6,000 of these a year carry a small mower on its rubber tracks.

Datum: the axle's axis and the middle plane of the bearing; "outboard" points away from the track's centre line.

- It turns on a sealed 6204 bearing, 47 × 14 mm, which must be held both ways. The inner ring is clamped between 28 mm steel faces.
- The track's inner face runs 80 mm from the axis. Its flat path reaches from 17 mm inboard, where guide horns begin, to 23 mm outboard.
- Frame parts begin 20 mm inboard.
- Load: 405 N when the mower rests on a ridge, doubled for bumps. Speed up to 130 rpm.
- Mud, standing water, sun and frost. The bearing seat must stay tight when wet.

At 6,000 a year a mould pays. I choose PP-GF30 because it takes up no water. A nylon seat would swell and loosen.

The wheel is 160 mm across and 30 mm wide, which leaves 2 mm to the horns. Walls are 3.5 mm, with the rim cored out from behind. A thin web with six ribbed spokes on each face joins rim and hub, and three ringed holes lighten it. Draft is 1 degree on the main walls, and the tread falls away from its middle to both edges.

A moulded bore isn't true enough for a bearing, so the seat carries 0.5 mm of stock and is turned to 46.9 mm. The 0.1 mm of interference strains the hub by 0.2%. A shoulder with a 41 mm opening stops the bearing on one side and clears the 28 mm clamping face. On the other side a 49.5 mm groove, 1.85 wide, takes a standard circlip.

The model, in build123d:

```python
"""Wheel."""

from math import radians, tan
from build123d import *

WHEEL_R = 80
WHEEL_W = 30
BEARING_D = 47
BEARING_W = 14
SEAT_D = BEARING_D - 0.1  # strains the hub by 0.2%
GROOVE_D, GROOVE_W = 49.5, 1.85  # DIN 472, 47 x 1.75
WHEEL_WALL, WHEEL_RIM_R, WHEEL_HUB_R, WHEEL_HUB_H, WHEEL_LIP_D = 3.5, 66, 27.5, 13, 41
UP = (Align.CENTER, Align.CENTER, Align.MIN)


def half_section(points):
    """A turned piece's section from (radius, z) points."""
    return Face(Wire.make_polygon([(r, 0, z) for r, z in points]))


DRAFT = 1
WHEEL_RIB, WHEEL_RIB_H, WHEEL_EYE_R, WHEEL_EYE_D, WHEEL_FILLET = 2.4, 10, 47, 26, 1


def wheel_hollow():
    """The ring that cores out the wheel's rim from behind."""
    slope, top, web = tan(radians(DRAFT)), WHEEL_W / 2 - WHEEL_WALL, WHEEL_WALL / 2
    inner, outer = WHEEL_RIM_R + WHEEL_WALL, WHEEL_R - WHEEL_WALL
    points = [(inner - (top + web) * slope, -web), (inner, top), (outer - WHEEL_W * slope, top), (outer, -WHEEL_W / 2), (inner - 8, -WHEEL_W / 2), (inner - 8, -web)]
    section = half_section(points)
    return Solid.revolve(section.fillet_2d(WHEEL_FILLET, section.vertices().group_by(Axis.Z)[-1]), 360, Axis.Z)


def wheel_moulding(stock=0.5):
    """The wheel as it leaves the mould, with stock in the bearing seat. It shows its +z face."""
    slope, half, web = tan(radians(DRAFT)), WHEEL_W / 2, WHEEL_WALL / 2
    seat, floor, back = BEARING_D / 2 - stock, -BEARING_W / 2 + stock, -BEARING_W / 2 - WHEEL_WALL
    rim = [(WHEEL_RIM_R, web), (WHEEL_RIM_R + half * slope, half), (WHEEL_R - 1 - half * slope, half), (WHEEL_R - half * slope, half - 1), (WHEEL_R, 0), (WHEEL_R - half * slope, -half), (WHEEL_RIM_R, -half), (WHEEL_RIM_R, -web)]
    hub = [(WHEEL_HUB_R, -web), (WHEEL_HUB_R + back * slope, back), (WHEEL_LIP_D / 2, back), (WHEEL_LIP_D / 2, floor), (seat - 0.3, floor), (seat, WHEEL_HUB_H), (WHEEL_HUB_R - WHEEL_HUB_H * slope, WHEEL_HUB_H), (WHEEL_HUB_R, web)]
    hollow = wheel_hollow()
    with BuildPart() as wheel:
        with BuildSketch(Plane.XZ) as section:
            Polygon(*rim, *hub, align=None)
            fillet([v for v in section.vertices() if abs(abs(v.Y) - web) < 0.01], WHEEL_FILLET)
        revolve(axis=Axis.Z)
        add(hollow, mode=Mode.SUBTRACT)
        for way in (1, -1):
            with BuildSketch():  # spokes and eyes
                with PolarLocations((WHEEL_HUB_R + WHEEL_RIM_R) / 2, 6, 30):
                    Rectangle(WHEEL_RIM_R - WHEEL_HUB_R + 4, WHEEL_RIB)
                with PolarLocations(WHEEL_EYE_R, 3):
                    Circle(WHEEL_EYE_D / 2 + WHEEL_RIB)
            extrude(amount=way * WHEEL_RIB_H, taper=DRAFT)
        with BuildSketch(Plane.XY.offset(half - 3)):  # gussets under the tread
            with PolarLocations((WHEEL_RIM_R + WHEEL_R) / 2, 12):
                Rectangle(WHEEL_R - WHEEL_RIM_R - 3, WHEEL_RIB)
        extrude(amount=4 - half - WHEEL_RIB_H, taper=DRAFT / 2)
        with PolarLocations(WHEEL_EYE_R, 3):
            for turn in (0, 180):
                Cone(WHEEL_EYE_D / 2, WHEEL_EYE_D / 2 + half * slope, half, rotation=(turn, 0, 0), align=UP, mode=Mode.SUBTRACT)
    return wheel.part


seat, face, groove = SEAT_D / 2, BEARING_W / 2, GROOVE_D / 2
bore = [(0, -face), (seat, -face), (seat, face), (groove, face), (groove, face + GROOVE_W), (seat, face + GROOVE_W), (seat, WHEEL_HUB_H - 0.8), (seat + 0.8, WHEEL_HUB_H), (0, WHEEL_HUB_H)]
with BuildPart() as wheel:
    add(wheel_moulding())
    revolve(half_section(bore), Axis.Z, mode=Mode.SUBTRACT)

result = wheel.part
```
